Oil samples are drawn from a sealed outdoor transformer through this valve body, which sits in a 30.5 mm hole in a 4 mm steel end plate and holds oil at up to 100 °C and 40 kPa. Measured outward from the plate's outer face, a plug with an M24 x 2 thread and a 90° cone, 20 mm across, closes at 8 to 10 mm and takes in oil through a cross port at 17 mm once it is backed off; over it goes an M36 x 2 cap, which squeezes a gasket of 43 x 35 x 2 mm to 1.6 mm on a face at 24 mm and has room for a nose up to 45 mm. Plug and cap are tightened with 30 Nm, which should stay off the thin plate, and 500 bodies are needed a year.

Two seals in line keep the oil in: a metal cone that opens for sampling, and a capped gasket outside it. Both threads and the cone seat are turned in one chucking, so the plug's cone meets its seat squarely.

The port is 16 wide and opens at 45° to 20, which is the seat. Beyond it the bore widens to 25, leaving 2.5 mm round the plug's nose for oil to reach the cross port. The M36 thread has an undercut behind it and then a 1 mm land, on which the gasket centres itself. Between undercut and plug thread the wall is (33 - 24) / 2 = 4.5 mm.

The middle is left as a 46 mm hexagon, so a second spanner can hold the body against the 30 Nm. That is why it starts as hexagon bar. S235 welds to the end plate; a 30 mm spigot places the body in its hole, and the 44 mm shoulder stands on the plate for the weld.

CAD program (build123d, mm):

```python
"""Drain body."""

from collections import namedtuple
from build123d import *

Thread = namedtuple("Thread", "d start end pitch")  # along z, from its tip or mouth
FINE_PITCH = 2
UNDERCUT_W, UNDERCUT_DEPTH, INNER_UNDERCUT = 5, 0.75, 0.5  # behind a thread: width, depth outside in pitches, depth in a bore
EDGE_BREAK = 0.5
GASKET_LAND = 1
END_T = 4
DRAIN_SPIGOT = 30
DRAIN_NECK = 44
DRAIN_PORT = 16
DRAIN_HEX, DRAIN_HEX_Z, DRAIN_HEX_BLANK, DRAIN_HEX_BEVEL, DRAIN_FACE, DRAIN_NOSE = 46, 8, 54, 3, 24, 42
DRAIN_SEAT_Z = 10
DRAIN_SEAT_BEVEL = 2
DRAIN_THREAD = Thread(36, DRAIN_NOSE, DRAIN_FACE + GASKET_LAND + UNDERCUT_W, FINE_PITCH)
PLUG_THREAD = Thread(24, DRAIN_NOSE, 22, FINE_PITCH)
PLUG_D = DRAIN_PORT + 2 * DRAIN_SEAT_BEVEL


def lower_edge(d, z, bevel=EDGE_BREAK):
    return [(d / 2 - bevel, z), (d / 2, z + bevel)]


def step(d, z, next_d):
    return [(d / 2, z), (next_d / 2, z)]


def outer_thread(thread, shoulder, land=0):
    """A thread with its chamfered tip, and the undercut between it and its shoulder."""
    way, depth = 1 if shoulder > thread.start else -1, UNDERCUT_DEPTH * thread.pitch
    root = thread.d - 2 * depth
    corners = [(root / 2, thread.start), (thread.d / 2, thread.start + way * depth), *step(thread.d, thread.end, root)]
    corners += [*step(root, shoulder - way * land, thread.d), (thread.d / 2, shoulder)] if land else [(root / 2, shoulder)]
    return corners[::way]


def inner_thread(thread, floor):
    """A thread in a bore, and the undercut between it and the floor."""
    corners = [(thread.d / 2, thread.start), *step(thread.d, thread.end, thread.d + 2 * INNER_UNDERCUT), (thread.d / 2 + INNER_UNDERCUT, floor)]
    return corners if floor < thread.start else corners[::-1]


DRAIN_BODY = [
    (DRAIN_PORT / 2, -END_T), *lower_edge(DRAIN_SPIGOT, -END_T), *step(DRAIN_SPIGOT, 0, DRAIN_NECK), (DRAIN_NECK / 2, DRAIN_HEX_Z),
    (DRAIN_HEX_BLANK / 2, DRAIN_HEX_Z + DRAIN_HEX_BEVEL), (DRAIN_HEX_BLANK / 2, DRAIN_FACE - DRAIN_HEX_BEVEL), (DRAIN_NECK / 2, DRAIN_FACE),
    *outer_thread(DRAIN_THREAD, DRAIN_FACE, GASKET_LAND), *inner_thread(PLUG_THREAD, DRAIN_SEAT_Z), (PLUG_D / 2, DRAIN_SEAT_Z), (DRAIN_PORT / 2, DRAIN_SEAT_Z - DRAIN_SEAT_BEVEL),
]


def outline(corners, plane=Plane.XZ):
    with BuildSketch(plane) as sketch:
        Polygon(*[corner[:2] for corner in corners], align=None)
        for u, v, *radius in corners:
            if radius:
                fillet(sketch.vertices().sort_by_distance((u, v, 0))[0], radius[0])
    return sketch.sketch


with BuildPart() as body:
    revolve(outline(DRAIN_BODY), Axis.Z)
    with BuildSketch():
        RegularPolygon(DRAIN_HEX / 2, 6, major_radius=False)
    extrude(amount=2 * DRAIN_FACE, both=True, mode=Mode.INTERSECT)

result = body.part
```
